A gripper's speed is set with a small needle valve, and this piece holds the needle in the aluminium body. Depths are from the body's face: the hole is 6.1 mm wide for 1.3 mm, then M6 x 0.5 to 7.5 mm, and an air passage crosses it from 9 mm on. The steel needle has an M3 thread and a 3.94 mm collar with an O-ring, which works between 2.5 and 7.4 mm deep. At 2.5 mm the needle must stop, so that 0.7 MPa or a careless user can't bring it out. An M3 locknut, 5.5 mm across flats, jams against the outside. The joint to the body must be airtight, and the fitter has only a spanner. We need 3,000 a year.

Hexagon bar gives the spanner flats for nothing, so the housing is turned from 7 mm hexagon brass. Brass cuts cleanly at this size and lets a steel thread turn in it without seizing. Nickel plating protects it.

The 2 mm head stays outside and gives the locknut a flat seat. Under it a 4.5 mm neck, 1.3 mm long, holds a 1 mm O-ring, squeezed by 20% in the body's 6.1 mm mouth. The M6 x 0.5 shank ends 7.5 mm deep, clear of the air passage.

From the inner end, a 4 mm bore takes the needle's collar and seal up to a shoulder 2.5 mm deep. Only the M3 thread goes on from there to the outside. The needle therefore has to be fitted from the inside, and its collar stops at the shoulder.

CAD program (FreeCAD, mm):

```python
"""Needle housing."""

import FreeCAD as App
import Part
from FreeCAD import Vector
from math import cos, radians, sin

M3 = (3, 0.5, 2.5)
M6_FINE = (6, 0.5, 5.5)
EDGE = 0.3  # chamfer on turned pieces
FINE_EDGE = 0.2
HOUSING_SEAL = (4.5, 1, 4.5, 1.3)
HOUSING_AF = 7
HOUSING_HEAD = 2
HOUSING_CORNER_D = 7.7
HOUSING_L, HOUSING_BORE, HOUSING_SHOULDER = 7.5, 4, 2.5


def turned(outline):
    """The solid revolved about z, from (diameter, z) corners."""
    points = [Vector(0, d / 2, z) for d, z in outline]
    section = Part.Face(Part.makePolygon(points + points[:1]))
    return section.revolve(Vector(0, 0, 0), Vector(0, 0, 1), 360)


corner_r = HOUSING_AF / 2 / cos(radians(30))
corners = [
    Vector(corner_r * cos(radians(60 * i)), corner_r * sin(radians(60 * i)), 0)
    for i in range(6)
]
hexagon = Part.Face(Part.makePolygon(corners + corners[:1]))
housing = hexagon.extrude(Vector(0, 0, HOUSING_HEAD))

# The hexagon's corners are turned off
housing = housing.common(turned([
    (0, 0), (HOUSING_CORNER_D, 0), (HOUSING_CORNER_D, HOUSING_HEAD - EDGE),
    (HOUSING_AF - FINE_EDGE, HOUSING_HEAD), (0, HOUSING_HEAD),
]))

# Neck for the O-ring, and the M6 x 0.5 shank
neck_d, neck_l = HOUSING_SEAL[2:]
housing = housing.fuse(turned([
    (0, 0), (neck_d, 0), (neck_d, -neck_l), (M6_FINE[0], -neck_l),
    (M6_FINE[0], EDGE - HOUSING_L), (M6_FINE[0] - 2 * EDGE, -HOUSING_L), (0, -HOUSING_L),
]))

# Stepped bore, countersunk at the shank's end
housing = housing.cut(turned([
    (0, -HOUSING_L), (HOUSING_BORE + 2 * EDGE, -HOUSING_L), (HOUSING_BORE, EDGE - HOUSING_L),
    (HOUSING_BORE, -HOUSING_SHOULDER), (M3[0], -HOUSING_SHOULDER),
    (M3[0], HOUSING_HEAD), (0, HOUSING_HEAD),
]))

result = housing.removeSplitter()
Part.show(result)
```
